Each rear wheel hangs from an upright kingpin directly over its tyre. Please design the piece that joins the kingpin to the leg beside the wheel and also steers it.

From the kingpin's axis and the floor: the tyre is 330 high. The leg is a plate 20 thick and 100 long, its middle 85 inboard of the axis, and it ends 340 up. The kingpin, of 42CrMo4, has a foot 45 across that stands from 340 to 360 up; above that it is 48 across. The bearing housing above starts at 375. The track bar pivots 120 ahead of the axis on a shoulder screw with an M10 thread, and lies above your piece; it is 28 wide, and its underside is 361 up.

The wheel carries 4 kN, and a skid or a kerb can push it sideways at the floor with 5 kN. It is steered 70 degrees each way, in dirt and water. Two to a machine, 240 a year.

The sideways push governs. At the leg it gives 5 kN x 350 mm, and the wheel's load adds 4 kN x 75 mm, together 2.05 kN m. The plate is about 110 wide there, so at 20 thick it sees 2.05 kN m / 7,300 mm³ = 280 MPa. S355 holds that; a 15 plate would see 500 MPa and bend.

One flat laser-cut plate does both jobs: it reaches over the tyre, 10 clear, and runs forward as the steering arm. Making the arm part of the plate saves a welded joint that would see every turn of the tiller. The arm ends in a 16 radius round the M10 thread, and a 20 radius hollow leads from it to the leg.

Over the leg the plate stands out 8 inboard, 6 to 7 in front and 3 to 5.5 behind, which gives the fillet welds a ledge. The kingpin goes through a 45.4 hole, with a 44 radius of plate round it, and is welded in.

That weld needs a groove from below. At full lock the track bar's edge passes 27 from the axis, so only a 3 fillet fits round the kingpin on top: alone it would see 1.75 kN m / 4,100 mm³ = 430 MPa and may bear about 240, and in a plain hole the flush foot would leave next to no groove below. So the hole has a 10 x 45 degree chamfer on its lower edge, welded full and ground flush to keep the tyre's 10 clear. With 8 of sound throat that weld sees 1.75 kN m / 12,700 mm³ = 140 MPa. The two plates of a machine are chamfered on opposite faces, since one is turned over. The 42CrMo4 must be preheated to about 250 °C and cooled slowly, or it can crack beside the weld.

The part in build123d (millimetres):

```python
"""Leg crown. Reaches over the tyre to the kingpin, and forward as the steering arm.

The origin lies on the kingpin's axis at the plate's underside, 340 above the floor; forward is -x and inboard is -y.
It is drawn as on the far side of the machine; the near side's is the same plate turned over, with the chamfer on its other face, so that it too looks down.
"""

from math import asin, atan2, cos, degrees, dist, radians, sin
from build123d import *

WELD_PLAY = 0.4  # of a boss or post in the hole that it is welded into
WELD_GROOVE = 10  # the chamfer under the kingpin's hole, welded full and ground flush
LEG_T = 20
LEG_W = 100
SPINDLE_SEAT = 45
LEG_REACH = 75  # from the middle of the tyre to its leg
LEVER = 120


def polar(radius, angle, about=(0, 0)):
    return about[0] + radius * cos(radians(angle)), about[1] + radius * sin(radians(angle))


def bearing_to(a, b):
    """The heading from a to b, in degrees."""
    return degrees(atan2(b[1] - a[1], b[0] - a[0]))


def belted(*wheels):
    """A face like a belt laid counter-clockwise round circles (x, y, radius); a negative radius is a hollow, 0 a corner."""
    spans = []
    for a, b in zip(wheels, (*wheels[1:], wheels[0])):
        heading = bearing_to(a, b) + degrees(asin((a[2] - b[2]) / dist(a[:2], b[:2])))
        spans.append((Vector(polar(a[2], heading - 90, a)), Vector(polar(1, heading)), Vector(polar(b[2], heading - 90, b))))
    return closed([(last[2], last[1], span[0]) for last, span in zip((spans[-1], *spans), spans)])


def closed(runs):
    """The face inside arcs (start, tangent, end) with straight lines between them."""
    edges = []
    for (start, tangent, end), following in zip(runs, (*runs[1:], runs[0])):
        if (end - start).length > 1e-6:
            edges.append(Edge.make_tangent_arc(start, tangent, end))
        if (following[0] - end).length > 1e-6:
            edges.append(Edge.make_line(end, following[0]))
    face = Face(Wire(edges))
    return face if face.normal_at().Z > 0 else -face


def pierce(diameter, points):
    """Round holes in the sketch at hand."""
    with Locations(*points):
        Circle(diameter / 2, mode=Mode.SUBTRACT)


edge = -LEG_REACH - LEG_T - 8
with BuildPart() as crown:
    with BuildSketch():
        add(belted((0, 0, 44), (-LEVER, 0, 16), (-LEG_W / 2 - 28, -54, -20), (-LEG_W / 2 - 2, edge + 4, 4), (LEG_W / 2 + 2, edge + 4, 4)))
        pierce(SPINDLE_SEAT + WELD_PLAY, [(0, 0)])
        pierce(10, [(-LEVER, 0)])
    extrude(amount=LEG_T)
    underside = crown.edges().filter_by(GeomType.CIRCLE).group_by(Axis.Z)[0]
    chamfer([e for e in underside if abs(e.radius - (SPINDLE_SEAT + WELD_PLAY) / 2) < 0.1], WELD_GROOVE)

result = crown.part
```
